Two small cameras sit one above the other on the front of a robot's column, under a moulded cover. One part must hold both and give the cover something to screw to. Distances are forward from the column's face; heights are from the floor.

- Column: M4 threads 31 mm either side of the middle, 1,032 high; a cable hole of 24 mm at 1,021.
- Upper camera looks straight ahead: back at 26.5 forward, centre 1,029 high.
- Lower camera looks 45 degrees down: centre of its back at 16 forward, 999 high.
- Each camera is 36 x 18 x 8 mm, weighs 14 g, and has M3 threads 13 mm either side of its centre and a plug in the middle of its back.
- Cover: its roof's underside is 1,053.5 high at the column and falls forward by 1 degree. Two M3 screws come down through it, 11 mm either side of the middle and 13 forward.
- 1,000 a year; damp air.

All four seats face directions in one upright plane, so a single strip with three bends can reach them: up the column, forward under the cover's roof, down behind the upper camera and back behind the lower one. The angle between the cameras then comes from one bend and not from a joint between parts.

The strip is DC01 sheet, 1.5 mm thick and 40 mm wide, which backs the 36 mm cameras fully. DC01 takes a bend with a 1.5 mm inside radius. It is laser-cut flat and zinc-plated after bending.

At the column it widens to 78 mm, so the two M4 screws lie outside the cameras, where a driver reaches them from the front. Between these ears the sheet is cut away, and the cables pass straight into the column's hole.

Each camera seat has two 3.4 mm holes and a 14 x 8 mm window for the plug. The roof part has two 4.3 mm holes for M3 clinch nuts, because 1.5 mm of sheet is too thin for a lasting thread. A common M3 clinch nut has a shank of up to 4.22 mm and asks for a hole of 4.25 to 4.33 mm; one of 4.2 mm would be at least 0.05 mm too small.

The part in CadQuery (millimetres):

```python
"""Camera bracket. Forward is -y, and the column's face lies at y = -251; z is the height above the floor. The pod is the cover."""

import math
import cadquery as cq

CLEAR = {3: 3.4, 4: 4.5, 5: 5.5, 6: 6.6, 8: 9}  # ISO 273, medium
DRAFT = 1
WALL = 2.5
COLUMN_D = 36
COLUMN_Y = -233
COLUMN_FACE = COLUMN_Y - COLUMN_D / 2
POD_Y = -250
POD_Z = 1016
POD_TOP = 1056
POD_FLAT = 39
POD_CHIN = 35.5
POD_SLANT = 45
PANE_Z = 1029
CAMERA = (36, 18, 8)
CAMERA_SCREW_X = 13
PLUG_WAY = (14, 8)
BRACKET_T = 1.5
BRACKET_W = 40
BRACKET_SCREW = (31, 1032)
POD_SCREW = (11, 13)
CLINCH_D = 4.3  # hole for an M3 clinch nut, which asks for 4.25 to 4.33
CAMERA_SET = WALL + 1 + CAMERA[2]


def tan(degrees):
    return math.tan(math.radians(degrees))


def pod_face(lower, depth=0):
    """The cover's outside in front of the upper or lower camera, or a plane at that depth behind it, z outward."""
    if not lower:
        return cq.Workplane("XZ", origin=(0, POD_Y - POD_FLAT + depth, PANE_Z))
    slant = math.radians(POD_SLANT)
    out = cq.Vector(0, -math.cos(slant), -math.sin(slant))
    origin = cq.Vector(0, POD_Y, POD_Z) + out * (POD_CHIN - depth)
    return cq.Workplane(cq.Plane(origin, (1, 0, 0), out))


def pod_roof():
    return cq.Workplane(cq.Plane((0, COLUMN_FACE, POD_TOP), (1, 0, 0), (0, -tan(DRAFT), 1)))


def bracket_path(depth):
    """Up the column, forward under the pod's roof, down behind one camera and back behind the other,
    at that depth in the sheet from its outside."""
    slant = math.radians(POD_SLANT)
    back = COLUMN_FACE - depth
    front = POD_Y - POD_FLAT + CAMERA_SET + depth

    def roof_z(y):
        return POD_TOP + (y - COLUMN_FACE) * tan(DRAFT) - (WALL + depth) / math.cos(math.radians(DRAFT))

    chin = POD_CHIN - CAMERA_SET - depth
    chin_z = POD_Z - (chin + (front - POD_Y) * math.cos(slant)) / math.sin(slant)
    tip = pod_face(1, CAMERA_SET + depth).plane.toWorldCoords((0, -CAMERA[1] / 2 - 2, 0))
    return [
        (back, BRACKET_SCREW[1] - 8),
        (back, roof_z(back)),
        (front, roof_z(front)),
        (front, chin_z),
        (tip.y, tip.z),
    ]


x, z = BRACKET_SCREW

# the sheet, bent at an inside radius of one thickness
outside, inside = bracket_path(0), bracket_path(BRACKET_T)
bracket = (
    cq.Workplane("YZ", origin=(-BRACKET_W / 2, 0, 0))
    .polyline([*outside, *reversed(inside)])
    .close()
    .extrude(BRACKET_W)
)
for path, radius in ((outside, 2 * BRACKET_T), (inside, BRACKET_T)):
    for corner in path[1:-1]:
        bracket = bracket.edges(cq.selectors.NearestToPointSelector((0, *corner))).fillet(radius)

# the ears on the column
ears = (
    cq.Workplane("XZ", origin=(0, COLUMN_FACE, z + 3))
    .rect(2 * x + 16, 22)
    .extrude(BRACKET_T)
    .edges("|Y")
    .fillet(3)
)
gap = (
    cq.Workplane("XZ", origin=(0, COLUMN_FACE, z - 8))
    .rect(BRACKET_W, 24)
    .extrude(BRACKET_T)
    .edges("|Y")
    .fillet(3)
)
screws = (
    cq.Workplane("XZ", origin=(0, COLUMN_FACE, z))
    .pushPoints([(-x, 0), (x, 0)])
    .circle(CLEAR[4] / 2)
    .extrude(BRACKET_T)
)
bracket = bracket.union(ears).cut(gap).cut(screws)

# the pod's clinch nuts
bracket = (
    bracket.copyWorkplane(pod_roof())
    .pushPoints([(s * POD_SCREW[0], -POD_SCREW[1]) for s in (-1, 1)])
    .hole(CLINCH_D, WALL + BRACKET_T + 1)
)

# the cameras' plugs and screws
plug_way = cq.Sketch().rect(*PLUG_WAY).vertices().fillet(2)
for lower in (0, 1):
    seat = pod_face(lower, CAMERA_SET)
    bracket = bracket.cut(seat.placeSketch(plug_way).extrude(-BRACKET_T - 0.5))
    bracket = (
        bracket.copyWorkplane(pod_face(lower, CAMERA_SET))
        .pushPoints([(-CAMERA_SCREW_X, 0), (CAMERA_SCREW_X, 0)])
        .hole(CLEAR[3], BRACKET_T + 0.5)
    )

result = bracket
```
